Each end of a servo motor's stator stack needs a piece that keeps the coils off the steel and guides the wire. Datum: the stack's end face, z = 0, z pointing away from it.
- Stack: bore 78; twelve teeth 11 mm wide, at 0° and every 30°, from radius 41 to a flat yoke face at 53.5.
- Locating: a 3 mm hole at 0° and a 3 x 4 mm radial slot at 180°, 112 mm apart.
- Slot liners, 0.25 mm thick, rise to z = 3 and must be backed all round. They also run along the tooth's shoe at radius 41, to 9.3 mm either side of the tooth's middle, where the 3.2 mm wide slot mouth begins.
- Coils of 1.2 mm wire lie 4.7 mm thick over each tooth, in four layers; the top layer is only the four turns nearest the yoke. Each coil's start leaves outward at z = 4, 6.4 mm beside the tooth's middle.
- A flat circuit board rests on top, at least 1 mm clear of the coils.
- Surrounding bore: 120 mm.
- Winding at about 140 °C; varnish and solder.
- Needed: 20,000 a year.

About 140 °C, varnish and soldering close by rule out the common nylons and polyesters, so I choose PPS with 40 % glass, injection-moulded and parted on the face that lies on the stack.

The piece carries each tooth straight on for 3 mm, as far as the liners reach, then rounds it off with a 5.5 mm radius so that the wire bends without a sharp edge. The saddle's crown is at 8.5 mm. With 4.7 mm of coil on it the winding ends at 13.2, so the outer wall is 14.5 high and holds the board 1.3 mm clear.

Lips 17 mm wide and 12 high stop the turns from sliding toward the rotor. At that width they reach only 8.5 mm either side of the tooth's middle, which would leave the last 0.8 mm of each liner along the shoes without backing. So the lowest 3 mm of each lip widens to the shoe's own outline: 18.7 mm at radius 41, narrowing along the slot mouths to 17.7 mm on the rotor side. The saddles are hollow underneath, which keeps their walls near 1.8 mm and avoids sinks. Beside each tooth a notch in the outer wall, its floor just above the liner's end, lets the coil's start out. Two 2.85 mm pegs with chamfered tips find the hole and the slot.

The part in build123d (millimetres):

```python
"""End insulator. It carries tooth, shoe and yoke on past the stack, as far as the liners reach, and then rounds each tooth off."""

import math
from build123d import *

MOULD_DRAFT = 0.6
LEAD_IN = 0.5
SLOTS = 12
TOOTH_W = 11
SHOE_X = 41
YOKE_X = 53.5
HALF_SLOT = 180 / SLOTS
SLOT_MOUTH = 3.2
CUFF = 3
INSULATOR_D, INSULATOR_WALL, INSULATOR_H = 116, 1.8, 14.5
LIP_W, LIP_H, LEAD_NOTCH = 17, 12, 2
STACK_PEG_D, STACK_PEG_PCD, STACK_PEG_L, STACK_PEG_PLAY = 3, 112, 3, 0.15
WIRE_PITCH = 1.3
JOG_H = CUFF + 1
BASE = (Align.CENTER, Align.CENTER, Align.MIN)
HANG = (Align.CENTER, Align.CENTER, Align.MAX)


def lean(height, draft):
    """How far a drafted wall leans over its height."""
    return height * math.tan(math.radians(draft))


def polar(radius, angle):
    return radius * math.cos(math.radians(angle)), radius * math.sin(math.radians(angle))


def ring_of(pcd, count, start=0):
    return [polar(pcd / 2, start + 360 / count * k) for k in range(count)]


STACK_PEGS = ring_of(STACK_PEG_PCD, 2)


def shoe_half(x):
    """Half the width of the first tooth's shoe at that x, between the slot mouths."""
    a = math.radians(HALF_SLOT)
    return (x * math.sin(a) - SLOT_MOUTH / 2) / math.cos(a)


def saddle_hollow():
    """The core under the saddle of the first tooth."""
    half = TOOTH_W / 2 - INSULATOR_WALL
    with BuildPart() as hollow:
        with BuildSketch():
            with Locations(((SHOE_X + YOKE_X) / 2, 0)):
                Rectangle(YOKE_X - SHOE_X, 2 * half)
        extrude(amount=CUFF + half, taper=2)
        fillet(hollow.edges().group_by(Axis.Z)[-1].filter_by(Axis.X), half - 0.5)
    return hollow.part


middle, span, hollow = (SHOE_X + YOKE_X) / 2, YOKE_X - SHOE_X, saddle_hollow()
peg, notch_y = (STACK_PEG_D - STACK_PEG_PLAY) / 2, TOOTH_W / 2 + LEAD_NOTCH / 2 + 0.2
lip_x = SHOE_X - INSULATOR_WALL
lip_foot = [(x, side * shoe_half(x)) for x, side in ((lip_x, -1), (SHOE_X, -1), (SHOE_X, 1), (lip_x, 1))]
with BuildPart() as tooth:
    with Locations((middle, 0, CUFF)):
        Cylinder(TOOTH_W / 2, span + 1, rotation=(0, 90, 0))  # the saddle that the turns bend over
    split(bisect_by=Plane.XY.offset(CUFF))
    with Locations((middle, 0)):
        Box(span + 1, TOOTH_W, CUFF, align=BASE)
    with BuildSketch():
        with Locations((SHOE_X - INSULATOR_WALL / 2, 0)):
            Rectangle(INSULATOR_WALL, LIP_W)
    extrude(amount=LIP_H, taper=MOULD_DRAFT)
    with BuildSketch():
        with BuildLine():
            Polyline(*lip_foot, close=True)
        make_face()
    extrude(amount=CUFF, taper=MOULD_DRAFT)  # the lip's foot backs the liners as far as the slot mouths
    add(hollow, mode=Mode.SUBTRACT)
with BuildPart() as insulator:
    with BuildSketch():
        RegularPolygon(YOKE_X + INSULATOR_WALL, SLOTS, major_radius=False, rotation=HALF_SLOT)
    extrude(amount=INSULATOR_H, taper=MOULD_DRAFT)
    Cone(INSULATOR_D / 2, INSULATOR_D / 2 - lean(INSULATOR_WALL, MOULD_DRAFT), INSULATOR_WALL, align=BASE)
    with BuildSketch(Plane.XY.offset(INSULATOR_H)):
        RegularPolygon(YOKE_X + lean(INSULATOR_H, MOULD_DRAFT), SLOTS, major_radius=False, rotation=HALF_SLOT)
    extrude(amount=-INSULATOR_H, taper=MOULD_DRAFT, mode=Mode.SUBTRACT)
    # a notch beside each tooth lets the start of its coil out, above the liner's end
    with BuildSketch(Plane.XY.offset(INSULATOR_H)):
        with PolarLocations(YOKE_X, SLOTS):
            with Locations((0.5, notch_y)):
                Rectangle(3 * INSULATOR_WALL, LEAD_NOTCH)
    extrude(amount=JOG_H - WIRE_PITCH / 2 - INSULATOR_H, taper=MOULD_DRAFT, mode=Mode.SUBTRACT)
    with PolarLocations(0, SLOTS):
        add(tooth.part)
    with Locations(*STACK_PEGS):
        Cylinder(peg, STACK_PEG_L, align=HANG)
    chamfer(insulator.edges().group_by(Axis.Z)[0], LEAD_IN)

result = insulator.part
```
